This is the innermost of three nested drive shafts in a robot's forearm. It carries the last axis' motion from a motor at the rear to a mitre gear in the wrist.

Positions run from z = 0, where the mating gear's axis crosses, towards the motor:
- Front ball bearing, bore 5, z = -18 to -13, then a 2 mm washer. An M5 nut 4.7 mm high clamps both from the front.
- Gear bush, bore 7.03, z = 12.5 to 30, with a set screw at 25.6.
- Lip seal for an 8 mm shaft, z = 59 to 62.
- Three ball bearings, bore 8, 3.5 wide, starting at z = 82, 371 and 660. Tubes space them, and the stack must be held at both ends.
- Clamp coupling, bore 8, z = 679 to 693.

It turns at 6,000 rpm and carries 0.46 N m at peak. Only the front bearing locates it lengthways. We need 1,500 a year.

Speed decides more than torque here. An 8 mm steel rod on 289 mm spans whirls at about 11,000 rpm, well above 6,000. At 0.46 N m it twists about 0.5° over its length, which a 50 to 1 reducer behind it shrinks to 0.01°.

I start from hardened, ground 8 mm bar. Seal, bearings and coupling then sit on the surface as bought, and only the front end and two grooves are cut. The front steps down to a 7 mm seat for the bush, with a flat 0.7 mm deep for the set screw, and on to a 4.99 mm journal threaded M5 at its tip. The shoulder at z = -11 takes the washer, so the nut fixes the rod's position there. Two grooves of 7.2 mm diameter, 0.9 mm wide, take wire snap rings at the ends of the bearing stack.

CAD program (build123d, mm):

```python
"""A6 rod."""

import math
from typing import NamedTuple
from build123d import *

class Turned(NamedTuple):
    """A piece of revolution about z. Steps and grooves are (diameter, from, to)."""

    outer: list
    inner: list = ()
    grooves: list = ()
    edge: float = 0.5


HERE = Location()
FOREARM = 620
B625 = (5, 16, 5)
MR128 = (8, 12, 3.5)
SLEEVE_SEAL = (20, 26, 4)
THIN_GROOVE = (0.8, 1.3)


def thin_groove(d, z, way=1):
    """Diameter and ends of the groove for a thin O-ring, in a bore (1) or on a shaft (-1)."""
    return d + 2 * way * THIN_GROOVE[0], z - THIN_GROOVE[1] / 2, z + THIN_GROOVE[1] / 2


FLAT = 0.7  # depth of the flats that set screws bear on
ROD = 8
ROD_SEAT = 7
BELLOWS_HUB = 14
BELLOWS_Y = 149
GEAR_FLOOR = 52
A6_STATION = 90
NOSE_BEARING_Y = 72
NOSE_SHOULDER = NOSE_BEARING_Y + B625[2]
ROD_WASHER = Turned([(8, NOSE_SHOULDER, NOSE_SHOULDER + 2)], [(5.1, NOSE_SHOULDER, NOSE_SHOULDER + 2)], edge=0.1)
BEVEL_TOE = 12.5
BEVEL_SCREW_Z = 25.6
SHIM = 0.3
SLEEVE_BORE = 40
SLEEVE_RING_Z = 34.5  # the O-ring that keeps the grease behind a bearing sleeve; the rod's shape does not depend on it
SLEEVE = Turned([(SLEEVE_BORE - 0.02, 30, GEAR_FLOOR + SHIM), (57, GEAR_FLOOR + SHIM, 55)], [(29.99, 30, 37), (SLEEVE_SEAL[1], 37, 48), (29.99, 48, 55)], [thin_groove(SLEEVE_BORE, SLEEVE_RING_Z, -1)], edge=0.4)
ROD_JOURNAL = 4.99
A6_ROD_END = FOREARM + BELLOWS_Y + BELLOWS_HUB - A6_STATION
ROD_SPAN = 289  # with it the rod whirls at 11,000 rpm, and it turns at 6,000 at most
ROD_BEARINGS = [172 - A6_STATION + k * ROD_SPAN for k in range(3)]
SNAP_GROOVE = (7.2, 0.9)
SNAP_RINGS = ROD_BEARINGS[0] - SNAP_GROOVE[1] / 2, ROD_BEARINGS[-1] + MR128[2] + SNAP_GROOVE[1] / 2
ROD_TIP, ROD_THREAD_END, ROD_SHOULDER = (y - A6_STATION for y in (NOSE_BEARING_Y - 5.8, NOSE_BEARING_Y + 1.2, ROD_WASHER.outer[0][2]))
A6_ROD = Turned([(ROD_JOURNAL, ROD_TIP, ROD_SHOULDER), (ROD_SEAT - 0.2, ROD_SHOULDER, BEVEL_TOE - 4), (ROD_SEAT, BEVEL_TOE - 4, SLEEVE.outer[0][1]), (ROD, SLEEVE.outer[0][1], A6_ROD_END)], grooves=[(SNAP_GROOVE[0], z - SNAP_GROOVE[1] / 2, z + SNAP_GROOVE[1] / 2) for z in SNAP_RINGS], edge=0.4)


def outline(points, at=HERE):
    """A face through points (x, y) or (x, y, corner radius)."""
    clockwise = sum(a[0] * b[1] - a[1] * b[0] for a, b in zip(points, [*points[1:], points[0]])) < 0
    face = Face(Wire.make_polygon([(p[0], p[1], 0) for p in points[:: -1 if clockwise else 1]]))
    for x, y, *radius in points:
        if radius and radius[0]:
            face = face.fillet_2d(radius[0], [min(face.vertices(), key=lambda v: math.hypot(v.X - x, v.Y - y))])
    return (face if face.normal_at().Z > 0 else -face).moved(at)


def half_section(points):
    """A face through points (radius, z), to revolve about z."""
    return outline(points, Plane.XZ.location)


def block(x0, x1, y0, y1, z0, z1, at=HERE):
    return Solid.make_box(abs(x1 - x0), abs(y1 - y0), abs(z1 - z0), Plane(origin=(min(x0, x1), min(y0, y1), min(z0, z1)))).moved(at)


def contour(steps, edge, side=1):
    """Points (radius, z) along turned steps, with their outer edges broken. side -1: a bore."""
    points = []
    for k, (d, z0, z1) in enumerate(steps):
        for z, way, other in ((z0, 1, k - 1), (z1, -1, k + 1)):
            rise = side * (d - steps[other][0]) / 2 if 0 <= other < len(steps) else 10
            c = round(min(edge, 0.4 * rise, 0.4 * (z1 - z0)), 1) if rise > 0 and d else 0
            points += [(d / 2 - side * c, z), (d / 2, z + way * c)][::way] if c else [(d / 2, z)]
    return points


def turned(piece):
    """The half section of a turned piece."""
    inner = contour(piece.inner or [(0, piece.outer[0][1], piece.outer[-1][2])], piece.edge, -1)
    face = half_section(contour(piece.outer, piece.edge) + inner[::-1])
    for d, z0, z1 in piece.grooves:
        face = (face - half_section([(d / 2, z0), (d, z0), (d, z1), (d / 2, z1)])).faces()[0]
    return face


def flat(d, z0, z1, angle=0):
    """What a flat on the +x side takes off a shaft."""
    return block(d / 2 - FLAT, d, -d, d, z0, z1, Rot(0, 0, angle))


BEVEL_FLAT = (BEVEL_SCREW_Z - 3.5, BEVEL_SCREW_Z + 3.5)


def shaft(piece, *cuts):
    with BuildPart() as part:
        revolve(turned(piece), Axis.Z)
        add(list(cuts), mode=Mode.SUBTRACT)
    return part.part


result = shaft(A6_ROD, flat(ROD_SEAT, *BEVEL_FLAT))
```
